- Carries a tester's control electronics, about 4 kg, above its computer. It is fitted out at the bench, then slid in through a rear opening 590 mm wide.
- Datum: cabinet's middle (x), its front face (y), tops of two side ledges (z).
- The ledges begin at x = ±268 and run from y = 35 to 400. M4 threads at x = ±279, y = 77.5 and 357.5.
- Below: computer at z = -25.5. In front: a frame up to y = 32. Behind: the door at y = 536, with cables passing down before it.
- Two circuit boards on M3 standoffs, six each: pitch 75 x 110 centred on (-60, 130), and 75 x 90 on (150, 130).
- Power supply with M4 threads in its base, 150 x 50, centred on (-120, 275).
- Upright gear plate, screwed from above: M4 at x = -235, -105 and 25, y = 364.
- Dry room air; 150 a year.

Nothing is welded to this shelf, so it can be galvanised sheet, 1.5 mm thick, laser cut and bent, with no paint.

The sheet is 580 mm wide. It passes the 590 mm opening and still lies 22 mm deep on each ledge. It is 435 mm deep, which leaves 66 mm behind it for the cables.

Front and rear edges are bent down by 15 mm. With 40 N in the middle of the 536 mm span, a flat sheet would sag by 5 mm (I = 122 mm⁴); with the flanges it is about 0.2 mm (2,900 mm⁴). They stop at x = ±265, so they drop between the ledges, and they clear the computer by about 12 mm.

The boards' standoffs and the gear plate's nuts are pressed into 4.2 and 5.4 mm holes, so those screws turn from above. The power supply has its threads in its base; its four 4.5 mm holes take screws from below, at the bench.

CAD program (CadQuery, mm):

```python
"""Control shelf. Here z = 0 is the sheet's upper face, 1.5 mm above the tops of the ledges."""

import cadquery as cq

T = 1.5
CLEAR = {3: 3.4, 4: 4.5, 5: 5.5, 6: 6.6, 8: 9}
CLINCH_HOLE = {3: 4.2, 4: 5.4, 5: 6.4, 6: 8.7}
LEDGE_IN = 268
LEDGE_Y = (35, 400)
SHELF_HALF, SHELF_Y, SHELF_SCREWS = 290, (35, 470), (558, 280)
LOAD_BOARD, LOAD_AT = (160, 120), (-60, 130)
TIMING_BOARD, TIMING_AT = (160, 100), (150, 130)
BIAS_AT = (-120, 275)
GEAR_Y = 380
GEAR_SCREW_X = (-130, 0, 130)
DIN_X = -105
BIAS_HOLES = [[-75.0, -25.0], [-75.0, 25.0], [75.0, -25.0], [75.0, 25.0]]  # threaded holes in the base, x and y


def grid(dx, dy, nx=2, ny=2):
    return [((i - (nx - 1) / 2) * dx, (j - (ny - 1) / 2) * dy) for i in range(nx) for j in range(ny)]


def on(base, places):
    """Each of the places, on the base."""
    return [(base[0] + x, base[1] + y) for x, y in places]


SHELF_FIX = on((0, sum(LEDGE_Y) / 2), grid(*SHELF_SCREWS))
GEAR_FIX = [(DIN_X + x, -16) for x in GEAR_SCREW_X]
BIAS_FIX = on(BIAS_AT, BIAS_HOLES)


def board_holes(size):
    return grid((size[0] - 10) / 2, size[1] - 10, 3)


BOARD_FIX = on(LOAD_AT, board_holes(LOAD_BOARD)) + on(TIMING_AT, board_holes(TIMING_BOARD))


def shelf_blank():
    front, rear = SHELF_Y
    middle, depth, height = (front + rear) / 2, rear - front, 15
    width = 2 * (LEDGE_IN - 3)
    base = cq.Workplane("XY", origin=(0, middle, -height))
    low = (True, True, False)
    inside = base.box(width, depth - 2 * T, height - T, centered=low).edges("|X and >Z").fillet(T)
    bent = base.box(width, depth, height, centered=low).edges("|X and >Z").fillet(2 * T).cut(inside)
    plate = cq.Workplane("XY", origin=(0, middle, -T)).box(2 * SHELF_HALF, depth - 8, T, centered=low)
    return bent.union(plate)


shelf = (
    shelf_blank()
    .faces(">Z")
    .workplane(origin=(0, 0, 0))
    .pushPoints(SHELF_FIX)
    .hole(CLEAR[4])
    .pushPoints(BOARD_FIX)
    .hole(CLINCH_HOLE[3])
    .pushPoints(on((0, GEAR_Y), GEAR_FIX))
    .hole(CLINCH_HOLE[4])
    .pushPoints(BIAS_FIX)
    .hole(CLEAR[4])
)

result = shelf
```
